In a body-weight support, springs pull down a moving plate and a rope pulls it up. The plate runs on two upright rods and moves up and down with each step, over 45 mm at most. Positions are from its middle, along the line of the rods.

- Rods at 135 mm each side, with bought ball bushes: 32 mm outside, square flange on top, four M5 screws on a 43 mm circle.
- The rope's load cell stands on top in the middle and is held by an M10 screw from below.
- Springs hang at 75 mm each side on eye bolts M8 with 13 mm of thread, from below. Each pulls with up to 875 N.
- At the winch's peak the rope pulls up with 8 kN, while stops hold the plate down at the rods.
- A cabinet wall stands 37 mm from the rods' plane.
- 24 a year.

The winch's peak, not walking, sets this plate. Then it is a beam held at the rods and pulled up in the middle. Each stop takes (8,000 − 1,750) / 2 = 3,125 N, so the middle sees 3,125 × 135 + 875 × 75 = 488 N m.

The plate is 52 mm wide and 15 mm thick. Beside the 11 mm centre hole 41 mm are left, and the stress is about 317 MPa. Mild steel would yield there. Tempered 42CrMo4 yields above 650 MPa, so the plate stays thin and light, which suits a part that moves with every step.

The outline, 324 × 52 mm, is laser-cut. The two 32 mm bores are finished on the mill, because their distance decides whether the bushes run freely. The threads for flanges and eye bolts are then drilled and tapped; 15 mm holds the full 13 mm of the eye bolts.

The part in OpenSCAD (millimetres):

```openscad
// Carriage plate.

$fn = 96;

eps = 0.01;

clear_10 = 11;

unloader_bush = 32;
carriage_t = 15;
guide_rods = [[0, 135], [0, -135]];
spring_ys = [75, -75];
bush_screws = [for (k = [0:3]) 21.5 * [cos(45 + 90 * k), sin(45 + 90 * k)]];


module oblong(u0, u1, v0, v1, r) {
    translate([u0 + r, v0 + r])
        offset(r = r)
            square([u1 - u0 - 2 * r, v1 - v0 - 2 * r]);
}

module holes(d, spots, depth) {
    for (at = spots)
        translate([at[0], at[1], -eps])
            cylinder(d = d, h = depth + 2 * eps);
}

module spring_plate() {
    difference() {
        linear_extrude(carriage_t)
            oblong(-26, 26, -162, 162, 12);
        holes(unloader_bush, guide_rods, carriage_t);
        holes(5, [for (rod = guide_rods, screw = bush_screws) rod + screw], carriage_t);
        holes(8, [for (y = spring_ys) [0, y]], carriage_t);
    }
}

module carriage_plate() {
    difference() {
        spring_plate();
        holes(clear_10, [[0, 0]], carriage_t);
    }
}

carriage_plate();
```
